A frameless motor's magnet ring is much wider than the shaft that it drives. This part fills the space between them, in a robot's shoulder and base joints. The shaft's shoulder is the datum.

- Shaft: Ø34.95 seat, 21.5 long, behind a Ø43.8 shoulder. The part comes on from the free end.
- Magnet ring: bore 62, outside Ø73.8, 20 long. It must lie between 1.5 and 21.5 mm, level with the stator.
- Both neighbours are bonded with retaining compound.
- A fixed bearing hub, Ø58, ends 0.7 mm in front of the shoulder's face.
- It carries 5 N m at peak, up to 2,400 rpm, and reverses often, so low mass counts.
- Two a robot, 800 a year.

Torque is small: on the shaft's seat the compound sees 5,000 / (17.5 × π × 35 × 21.5) = 0.12 MPa. Keys or screws would add nothing, so the part is a plain ring, turned from 6061-T6. It weighs 0.12 kg, where steel would weigh 0.35 and slow every reversal.

The bore is 35 and the outside Ø61.95, which leaves a film of compound 0.025 mm thick on each side. That is thin enough to centre the magnets in their air gap.

A lip at the front, 1.5 mm thick and 2 mm proud, stops the magnet ring level with the stator, so it needs no setting gauge. The hub itself stops on the shaft's shoulder, and the lip keeps the 0.7 mm to the fixed bearing hub. Chamfers of 0.5 mm lead the hub onto the shaft and the ring onto the hub.

The part in build123d (millimetres):

```python
"""Large rotor hub. The face of the shaft's shoulder lies at z = -13.5, and z runs toward the shaft's free end."""

import math
from dataclasses import dataclass
from build123d import *

BOND = 0.05  # round a seat that takes retaining compound
RUNNING_GAP = 0.5  # between a housing and its output flange
LEAD = 0.5  # lead-in chamfer
EDGE = 0.3  # broken edge
BAND_LIP = 1  # keeps a band in its groove
SUNK_BELOW = 0.25  # countersunk heads and dowels under the floor of the band's groove


@dataclass(frozen=True)
class Seam:
    """A spigot in a socket, clocked by two radial dowels and held by radial countersunk screws. Flange sealant closes the shoulder, a black band the screws."""

    name: str
    d: float
    rim: float  # from the seam to the band
    band: float
    groove: float
    spigot: float
    bore: float  # inside the spigot
    screw: float
    screw_length: float
    screws: int
    dowel_length: float = 8

    screws_at = property(lambda s: s.rim + s.band / 2)
    depth = property(lambda s: s.rim + s.band + BAND_LIP)
    spigot_length = property(lambda s: s.depth - RUNNING_GAP)
    heads_r = property(lambda s: s.d / 2 - s.groove - SUNK_BELOW)
    dowel_depth = property(lambda s: s.spigot / 2 - s.heads_r + s.dowel_length)  # in the spigot


LARGE_SEAM = Seam("Large", d=150, rim=5.5, band=12, groove=1.5, spigot=138, bore=122, screw=5, screw_length=12, screws=16)
SEAL_WIDTH = 4
SEAL_LIP = 1.5  # the land between seal and front bearing
OUTPUT_SEAL_HIGH = 4
RETAINER_GROOVE = 0.9
RETAINER_LAND = 1.1  # of the bore, beyond its groove
PLATE_FLANGE, PLATE_SPIGOT = 3, 1.2  # the spigot centres the bearing plate in the flexspline itself
WINDING_GAP = 1
SPRING_ROOM = 1.5  # working height of the wave washer
CARRIER_STEP = 1.5  # centres the encoder bridge
HUB_FLANGE = 1.5
SHAFT_STUB = 4  # in front of the seal
RING_THICK, RING_GAP, RING_LIP = 2.5, 1.5, 0.5  # encoder rings, their distance from the reader's board, and the lip that stops on the cable tube
BRIDGE_PLATE = 5
GUARD_GAP = 1  # between the motor ring and the closed wall of the bridge round it
BOARD, SPACER = 1.6, 4
PILLAR_SUNK = 1
CAP_RIM = 3
CAP_LIP_DEEP = 3


@dataclass(frozen=True)
class Connector:
    """A keyed header with its plug. Each harness plug passes through the cable tube that its section runs in."""

    what: str
    header: tuple  # depth, width and height
    plug: tuple  # depth and width
    mated: float
    pitch: float
    latch: float  # its thickness; 0 where the plug holds by friction
    finish: str
    grams: float
    holes: tuple = ()  # the larger ones in the board, each along, across and its diameter, under the upright and under the angled header
    angled_holes: tuple = ()

    stroke = property(lambda k: 2 * k.header[2] / 3)


XT30 = Connector("AMASS XT30 connector, 2 ways, 15 A, 30 A peak", (5.3, 10.3, 10), (5.2, 10.2), 17, 5, 0, "yellow plastic", 1.5,
                 holes=((0, -2.5, 1.8), (0, 2.5, 1.8)), angled_holes=((-4, -2.5, 1.9), (-4, 2.5, 1.9)))
MEGA_FIT = Connector("Molex Mega-Fit connector, 6 ways, 23 A each", (12.6, 17.8, 14.8), (11.8, 17.2), 24, 5.7, 2.5, "black plastic", 5,
                     holes=(*[(row, column, 1.8) for row in (-2.85, 2.85) for column in (-5.7, 0, 5.7)], (5.6, 8.2, 1.8)))


@dataclass(frozen=True)
class Core:
    """Bearings, brake, encoders and board, which joints of several sizes share. Heights count from the motor carrier's back."""

    name: str
    front_bearing: tuple  # bore, outside, width, type
    rear_bearing: tuple
    encoder_bearing: tuple
    seal: float
    tube_seal: tuple  # outside and width; it keeps the gear's grease out of the rotor shaft
    shaft_bore: float
    brake_seat: float
    brake_flats: float
    ring_seat: float
    cam_circle: float
    cam_screw: float
    cam_screw_length: float
    cam_screws: int
    screw: float  # of brake, bridge and board
    brake_d: float
    brake_high: float
    brake_circle: float
    brake_screw_length: float
    brake_torque: float
    motor_ring_d: float
    output_ring_d: float
    set_screw: tuple
    tube: float
    bridge_d: float
    bridge_high: float
    bridge_flat: float  # three flats leave room for the plugs
    leg_flat: float  # beside the brake they leave three legs, between which the leads pass
    bridge_circle: float
    bridge_screw_length: float
    bridge_sunk: float
    cooled: bool  # by a gap pad on the bridge
    board_d: float
    board_hole: float
    board_screw_length: float
    spacer_d: float
    notch_circle: float  # where the cap's pillars pass the board
    socket_r: float  # of the sockets under the board
    motor_plug: Connector
    port_plug: Connector  # for the 48 V through the side port
    bore_plug: Connector  # for the 48 V through the cable tube
    fed_by: str  # which of the two brings it; the other takes it on to the next joint
    plug_r: float  # where the wires from the bore enter that plug
    plugs_y: tuple  # of that plug and of the control plug beside it
    tie_r: float
    tie_holes: float  # their distance

    bridge_bore = property(lambda c: c.brake_d + 1)
    guard_bore = property(lambda c: c.motor_ring_d + 2 * GUARD_GAP)
    brake_sunk = property(lambda c: c.screw)  # its screws' heads lie flush
    z_board = property(lambda c: c.bridge_high + SPACER)
    z_plate = property(lambda c: c.bridge_high - BRIDGE_PLATE)
    z_reader = property(lambda c: c.z_plate - BOARD)
    z_track = property(lambda c: c.z_reader - RING_GAP)
    z_output_ring = property(lambda c: c.z_track - RING_THICK)
    z_shaft_end = property(lambda c: c.z_output_ring - RUNNING_GAP)
    z_motor_ring = property(lambda c: c.brake_high + RUNNING_GAP)
    z_hub = property(lambda c: c.bridge_high - RUNNING_GAP)
    z_bearing = property(lambda c: c.z_hub - c.encoder_bearing[2])


ARM_CORE = Core(
    "Arm", front_bearing=(40, 52, 7, 6808), rear_bearing=(30, 42, 7, 6806), encoder_bearing=(25, 32, 4, 6705), seal=47, tube_seal=(26, 4), shaft_bore=22, brake_seat=29.5, brake_flats=27, ring_seat=26,
    cam_circle=33, cam_screw=3, cam_screw_length=10, cam_screws=6, screw=3, brake_d=72, brake_high=19, brake_circle=64, brake_screw_length=25, brake_torque=3.2,
    motor_ring_d=56, output_ring_d=44, set_screw=(2.5, 4), tube=20, bridge_d=90, bridge_high=34.5, bridge_flat=32, leg_flat=32, bridge_circle=82, bridge_screw_length=35, bridge_sunk=6, cooled=True,
    board_d=104, board_hole=23, board_screw_length=12, spacer_d=6, notch_circle=100, socket_r=43,
    motor_plug=MEGA_FIT, port_plug=XT30, bore_plug=XT30, fed_by="bore", plug_r=25, plugs_y=(-2.6, 12), tie_r=17, tie_holes=16)


@dataclass(frozen=True)
class Frame:
    """One size of joint. Heights count from the axis of the side port."""

    name: str
    seam: Seam
    core: Core
    barrel: float
    nose: float
    shoulder: float  # of the side port
    blend: float
    cap_seam: float
    cap_slope: float
    cap_top: float
    cap_taper: float
    cap_corner: tuple  # its width, and its height on the far and on the port side
    cap_circle: float
    scallop: float  # how far the cap's screw wells run out toward the rim
    wall: float
    journal: float  # on which the output seal runs
    ledge_bore: float
    ledge: float
    web: float
    gear_size: int  # hat-type strain wave unit
    ratio: int
    gear_d: float
    gear_length: float
    gear_circle: float
    gear_screws: int
    gear_screw_length: float
    flex_flange: float
    race: float
    teeth_d: float
    spline_d: float
    spline_length: float
    spline_circle: float
    spline_screws: int
    spline_screw_length: float
    stator: float  # frameless motor
    stack: float
    overhang: float
    stator_bore: float
    stator_rim: float
    slots: int
    rotor_bore: float
    lead: float
    leads: int  # to a phase
    hub_seat: float  # 0 where the magnet ring sits on the shaft itself
    collar: float  # from the front bearing to the magnet ring
    carrier_d: float
    carrier_flange: float
    cap_pillar: float  # stands on the housing's ledge
    neck: float = 0  # lengthens the output flange
    post: bool = False  # for a tie mount, on the output flange

    nose_bore = property(lambda j: j.journal + 2 * OUTPUT_SEAL_HIGH)
    mouth = property(lambda j: j.barrel - 2 * CAP_RIM)
    z_seam = property(lambda j: j.z_web - j.neck - j.seam.depth)
    z_web = property(lambda j: j.nose - RUNNING_GAP)
    z_disc = property(lambda j: j.z_web + j.web / 2)
    z_output_seal = property(lambda j: j.z_disc + RUNNING_GAP + SEAL_WIDTH)
    z_spline = property(lambda j: j.z_web + j.web)
    z_ring = property(lambda j: j.z_spline + j.spline_length)
    z_gear = property(lambda j: j.z_spline + j.gear_length)
    z_shaft = property(lambda j: j.z_gear - SHAFT_STUB)
    z_carrier = property(lambda j: j.z_gear + PLATE_FLANGE)
    z_ledge = property(lambda j: j.z_carrier + j.carrier_flange)
    z_pillar = property(lambda j: j.z_ledge + j.ledge - PILLAR_SUNK)
    z_mouth = property(lambda j: math.floor(j.cap_seam - j.barrel / 2 * tan(j.cap_slope) - CAP_LIP_DEEP - 1))
    z_lip = property(lambda j: j.z_gear - PLATE_SPIGOT + SEAL_WIDTH)
    z_front = property(lambda j: j.z_lip + SEAL_LIP)
    z_collar = property(lambda j: j.z_front + j.core.front_bearing[2])
    z_plate_hub = property(lambda j: j.z_collar + RETAINER_GROOVE + RETAINER_LAND)
    z_stack = property(lambda j: j.z_collar + j.collar)
    z_wall = property(lambda j: j.z_stack + j.stack + j.overhang + WINDING_GAP)
    z_rear = property(lambda j: j.z_wall + LEAD)
    z_back = property(lambda j: j.z_rear + j.core.rear_bearing[2] + SPRING_ROOM)
    z_step = property(lambda j: j.z_back - CARRIER_STEP)
    z_motor_ring = property(lambda j: j.z_back + j.core.z_motor_ring)
    z_shaft_end = property(lambda j: j.z_back + j.core.z_shaft_end)
    z_output_ring = property(lambda j: j.z_back + j.core.z_output_ring)
    z_tube_end = property(lambda j: j.z_back + j.core.z_hub - RING_LIP)
    z_board = property(lambda j: j.z_back + j.core.z_board)
    z_boss = property(lambda j: j.z_pillar + j.cap_pillar)


LARGE = Frame(
    "Large", LARGE_SEAM, ARM_CORE, barrel=152, nose=-77, shoulder=84, blend=5,
    cap_seam=53, cap_slope=20, cap_top=91, cap_taper=5, cap_corner=(14, 15, 4), cap_circle=124, scallop=0,
    wall=4.5, journal=136, ledge_bore=117, ledge=11, web=8,
    gear_size=32, ratio=120, gear_d=142, gear_length=42, gear_circle=132, gear_screws=12, gear_screw_length=45, flex_flange=3.6, race=116, teeth_d=82,
    spline_d=110, spline_length=14, spline_circle=100, spline_screws=16, spline_screw_length=30,
    stator=100, stack=20, overhang=6, stator_bore=75, stator_rim=2.5, slots=24, rotor_bore=62, lead=2.2, leads=2, hub_seat=35, collar=4.2, carrier_d=106, carrier_flange=4, cap_pillar=90)


def tan(degrees):
    return math.tan(math.radians(degrees))


def section(*corners):
    """Half section of a round piece, from corners (r, z) or (r, z, chamfer)."""
    points = []
    for before, corner, after in zip(corners[-1:] + corners[:-1], corners, corners[1:] + corners[:1]):
        here = Vector(corner[:2])
        points += [here + (Vector(other[:2]) - here).normalized() * corner[2] for other in (before, after)] if len(corner) > 2 else [here]
    with BuildSketch(Plane.XZ) as sketch:
        with BuildLine():
            Polyline(*points, close=True)
        make_face()
    return sketch.sketch


def rotor_hub_section(j):
    low, high, r = j.z_stack - HUB_FLANGE, j.z_stack + j.stack, (j.rotor_bore - BOND) / 2
    return section((j.hub_seat / 2, low, LEAD), (r + 2, low, EDGE), (r + 2, j.z_stack), (r, j.z_stack), (r, high, LEAD), (j.hub_seat / 2, high, EDGE))


j = LARGE

with BuildPart() as part:
    revolve(rotor_hub_section(j), Axis.Z)

result = part.part
```
